This is the on/off lever at the back of a toy robot's neck. It swings 23° either side of upright, must stay put at both ends, and takes 10 N from a child's finger at its tip.

Datum: the pivot's axis, on the face that meets the contact blade; y along the lever, z away from the blade.

- Pivot: 3 mm shoulder, 3.9 long. It holds the 0.2 blade, the lever and a rubber ring of 1.5 cord that wants about 20% squeeze.
- Blade: turns with the lever; it has a 1.7 hole at y 6 and is 4 wide there.
- Shell: the lever leaves through a slot 15.4 wide, whose ends stop it and whose edge is 12.3 above the pivot. Between the two rest places a land fills the slot from z 2.65 to its far side at 3.1, with ends sloped at 40°. Behind the lever, below the slot, the shell's wall stands at z −1.1.
- A dome overhangs everything beyond y 31.5.

60,000 a year, indoors.

The stack on the pivot sets the thickness: 3.9 − 0.2 − 1.2 for the squeezed ring leaves 2.5 mm. I mould it in ABS, because the stem must spring a little at every throw.

A ridge across the slot's edge, 0.5 high with 40° flanks, overlaps the land by 0.35. It rides over the land and drops in behind it at off and at on.

The stem is 4.4 wide. Against the slot's end, 10 N at the tip acts on about 18 mm: 176 N mm over 10.3 mm³ is 17 MPa, which ABS carries. Below the slot it widens to 6.6, and to 6.8 round the pivot. Beyond the blade it is 0.7 thicker on the blade's side. A short 1.6 mm peg enters the blade's hole and turns it. The lever ends at 31 mm, just under the dome.

The model, in build123d:

```python
"""Switch lever. It lies in x and y with its pivot at the origin; the blade is on its underside."""

from math import radians, tan
from build123d import *

DOWN = (0, 0, -1)
PIN_DRAFT = 0.6
RUN = 0.1  # usual play of a shaft in its hole, on the diameter; the lever's hole has 1.5 times this
LEVER_L = 31
LEVER_W = 4.4
LEVER_T = 2.5
BLADE_PEG = 6
RIDGE_SPAN = (10.5, 14)
RIDGE_H = 0.5
RIDGE_TOP = 0.4
RIDGE_FLANK = 40
PIVOT_D = 3


def slope(angle):
    return tan(radians(angle))


def peg(at, way, d, length, draft=PIN_DRAFT):
    """A boss or core pin of diameter d at its root."""
    plane = Plane(at, z_dir=way)
    return Solid.make_cone(d / 2, d / 2 - length * slope(draft), length, plane) if draft else Solid.make_cylinder(d / 2, length, plane)


with BuildPart() as lever:
    with BuildSketch():
        Circle(3.4)
        with Locations((0, LEVER_L / 2)):
            RectangleRounded(LEVER_W, LEVER_L, 1.2)
        Polygon((3.3, 0), (3.3, 8.4), (LEVER_W / 2, 9.8), (-LEVER_W / 2, 9.8), (-3.3, 8.4), (-3.3, 0), align=None)  # wider below the shell's slot
    extrude(amount=LEVER_T)
    with BuildSketch():
        with Locations((0, (LEVER_L + BLADE_PEG + 2.3) / 2)):
            RectangleRounded(LEVER_W, LEVER_L - BLADE_PEG - 2.3, 1.2)
    extrude(amount=-0.7)
    add(peg((0, BLADE_PEG, 0), DOWN, 1.6, 0.6))
    with BuildSketch(Plane.XZ.offset(-RIDGE_SPAN[1])):
        with Locations((0, LEVER_T)):
            Trapezoid(RIDGE_TOP + 2 * RIDGE_H / slope(RIDGE_FLANK), RIDGE_H, RIDGE_FLANK, align=(Align.CENTER, Align.MIN))
    extrude(amount=RIDGE_SPAN[1] - RIDGE_SPAN[0])
    Hole((PIVOT_D + 1.5 * RUN) / 2)

result = lever.part
```
